The coil plug of a hydraulic valve needs an outer cover that shows the lamp inside, keeps water out to IP65 and lets the installer choose the cable's direction. Measured up from its rim, which presses on a flat gasket, it snaps over a contact carrier 24.6 mm square with two opposite barbs, 6 mm wide and 0.37 mm proud, at 1.8 mm, a lamp board whose top is at 20 mm, and a central 6 mm post that ends at 25.2 mm and takes the force of an M3 screw with a 7 mm sealing washer; the cable enters from one side through a 17 x 6 mm rubber grommet, squeezed to 4.8 mm by a 0.5 mm washer and a Pg 11 gland nut (18.6 x 1.41 mm). It may rise 29.9 mm above the rim, and 100,000 are needed a year.

The lamp has to be seen through the wall, and the cover sits where tools can knock it. Clear, flame-retardant polycarbonate suits both, and is injection-moulded.

The hollow is 24.9 mm square at the rim. Each of its four walls has a catch for the carrier's barbs, so the housing fits in four directions and the cable can leave in any of them. The catches are only 0.25 mm deep, which lets the part strip off its core.

Ribs in all four corners end 0.4 mm above the lamp board and stop it from lifting, whichever way the housing is turned.

The screw sits in a 7.4 mm well. The 1.5 mm floor under it rests on the carrier's post, so the screw doesn't bend the roof.

The neck is 21.4 mm outside and ends 29 mm from the plug's middle. That gives the gland nut 8.7 mm of thread, about six turns, once the grommet is squeezed. Two label fields are sunk into each of two sides.

The model, in CadQuery:

```python
"""Plug housing."""

from math import radians, tan
import cadquery as cq

DRAFT = 0.6  # of moulded walls
SLOPE = 2 * tan(radians(DRAFT))  # what a drafted width loses in a millimetre
PLUG_W, PLUG_H, PLUG_R, PLUG_ROOF, PLUG_CROWN_W = 27.6, 28.8, 1.5, 1, 8.5
PLUG_INSIDE, PLUG_WALL = 24.9, 1.5
PLUG_RIB_W, PLUG_RIB_PROUD = 1.2, 0.5
KEEPER_W, KEEPER_AT, KEEPER_Z = 1.1, 14.6, 20.4  # corner ribs that hold the board down
LABELS, LABEL_DEPTH = [(18, 13.5, 18.5), (13, 5.5, 6.5)], 0.3  # width, height, middle
SCREW_HOLE_D = 3.4
SCREW_WELL_D = 7.4
SCREW_SEAT_Z = 26.7
NECK_D, NECK_Z, NECK_END = 21.4, 17.8, 29
NECK_GROOVES, NECK_GROOVE_PITCH, NECK_GROOVE_W, NECK_GROOVE_DEPTH = 9, 1.5, 0.8, 0.3
GLAND_THREAD_D = 18.6
NECK_THREAD_FROM = 19.5
NECK_FLOOR, NECK_HOLE_D = 15, 12
GROMMET_D = 17
CARRIER_R = 0.8
POST_TOP = SCREW_SEAT_Z - PLUG_WALL
BARB_W = 6
BARB_Z = 1.8
CATCH_DEPTH = 0.25


def half_section(points):
    """The half section of a round piece, from (diameter, length) points."""
    return cq.Workplane("XZ").polyline([(d / 2, z) for d, z in points]).close()


def rounded_square(width, radius):
    return cq.Sketch().rect(width, width).vertices().fillet(radius)


def barb(width):
    """A ridge with its crest at the origin: it leads in at 22 degrees and lets go at 45."""
    return (
        cq.Workplane("XZ")
        .polyline([(0, 0), (-0.6, 1.5), (-0.6, -0.6)])
        .close()
        .extrude(width / 2, both=True)
    )


def plug_room():
    """The hollow of the plug housing."""
    room = (
        cq.Workplane("XY")
        .placeSketch(rounded_square(PLUG_INSIDE, CARRIER_R))
        .extrude(PLUG_H - PLUG_WALL + PLUG_ROOF / 2, taper=DRAFT)
    )
    post_r = SCREW_WELL_D / 2 + PLUG_WALL
    room = room.cut(
        cq.Workplane(obj=cq.Solid.makeCone(post_r - 0.2, post_r, PLUG_H - POST_TOP, cq.Vector(0, 0, POST_TOP)))
    )
    keeper_h = PLUG_H - KEEPER_Z
    keeper = (
        cq.Workplane("XY", origin=(KEEPER_AT + 3 / 2, 0, KEEPER_Z))
        .rect(3, KEEPER_W)
        .workplane(offset=keeper_h)
        .rect(3 + SLOPE * keeper_h, KEEPER_W + SLOPE * keeper_h)
        .loft()
    )
    catch = barb(BARB_W + 1).translate(((PLUG_INSIDE - SLOPE * BARB_Z) / 2 + CATCH_DEPTH, 0, BARB_Z))
    for angle in (0, 90, 180, 270):
        room = room.cut(keeper.rotate((0, 0, 0), (0, 0, 1), angle + 45))
        room = room.union(catch.rotate((0, 0, 0), (0, 0, 1), angle))
    return room


def neck_room():
    """The thread, the grommet's seat and the cable's way in, along z from the plug's middle."""
    start = PLUG_INSIDE / 2 - 1
    return half_section([
        (0, start), (NECK_HOLE_D - 0.2, start), (NECK_HOLE_D, NECK_FLOOR), (GROMMET_D - 0.2, NECK_FLOOR),
        (GROMMET_D, NECK_THREAD_FROM), (GLAND_THREAD_D, NECK_THREAD_FROM), (GLAND_THREAD_D, NECK_END), (0, NECK_END),
    ]).revolve(360, (0, 0, 0), (0, 1, 0))


def in_neck(part):
    return part.rotate((0, 0, 0), (0, 1, 0), 90).translate((0, 0, NECK_Z))


neck_points = [(0, NECK_END), (NECK_D, NECK_END)]
for n in range(NECK_GROOVES):
    z = NECK_END - (n + 1) * NECK_GROOVE_PITCH
    neck_points += [
        (NECK_D, z + NECK_GROOVE_W / 2),
        (NECK_D - 2 * NECK_GROOVE_DEPTH, z),
        (NECK_D, z - NECK_GROOVE_W / 2),
    ]
neck_points += [(NECK_D, PLUG_INSIDE / 2), (0, PLUG_INSIDE / 2)]
neck = half_section(neck_points).revolve(360, (0, 0, 0), (0, 1, 0))

roof = (
    cq.Workplane("XY", origin=(0, 0, PLUG_H))
    .rect(PLUG_W + 2, PLUG_W + 2)
    .workplane(offset=PLUG_ROOF)
    .rect(PLUG_CROWN_W, PLUG_CROWN_W)
    .loft()
    .union(cq.Workplane("XY").box(PLUG_W + 2, PLUG_W + 2, PLUG_H, centered=(True, True, False)))
)

middle = cq.Workplane("XY", origin=(0, 0, NECK_Z))
upper_h = PLUG_H + PLUG_ROOF - NECK_Z
outline = rounded_square(PLUG_W, PLUG_R)
lower = middle.placeSketch(outline).extrude(NECK_Z, taper=DRAFT).mirror("XY", (0, 0, NECK_Z))
housing = (
    cq.Workplane("XY", origin=(0, 0, NECK_Z))
    .placeSketch(outline)
    .extrude(upper_h, taper=DRAFT)
    .union(lower)
)

for width, height, z in LABELS:  # label fields
    field = cq.Workplane("XY").box(width, 1, height).edges("|Y").fillet(PLUG_R)
    for side in (-1, 1):
        housing = housing.cut(field.translate((0, side * (PLUG_W / 2 - LABEL_DEPTH + 1 / 2), z)))

ribs = (  # a rib on each side
    cq.Workplane("XY", origin=(0, 0, NECK_Z))
    .rect(PLUG_RIB_W, PLUG_W + 2 * PLUG_RIB_PROUD)
    .extrude(upper_h, taper=DRAFT)
)

housing = (
    housing.union(ribs)
    .intersect(roof)
    .union(in_neck(neck))
    .cut(in_neck(neck_room()))
    .cut(plug_room())
    .faces(">Z")
    .workplane(origin=(0, 0, PLUG_H + PLUG_ROOF))
    .cboreHole(SCREW_HOLE_D, SCREW_WELL_D, PLUG_H + PLUG_ROOF - SCREW_SEAT_Z)
)

result = housing
```
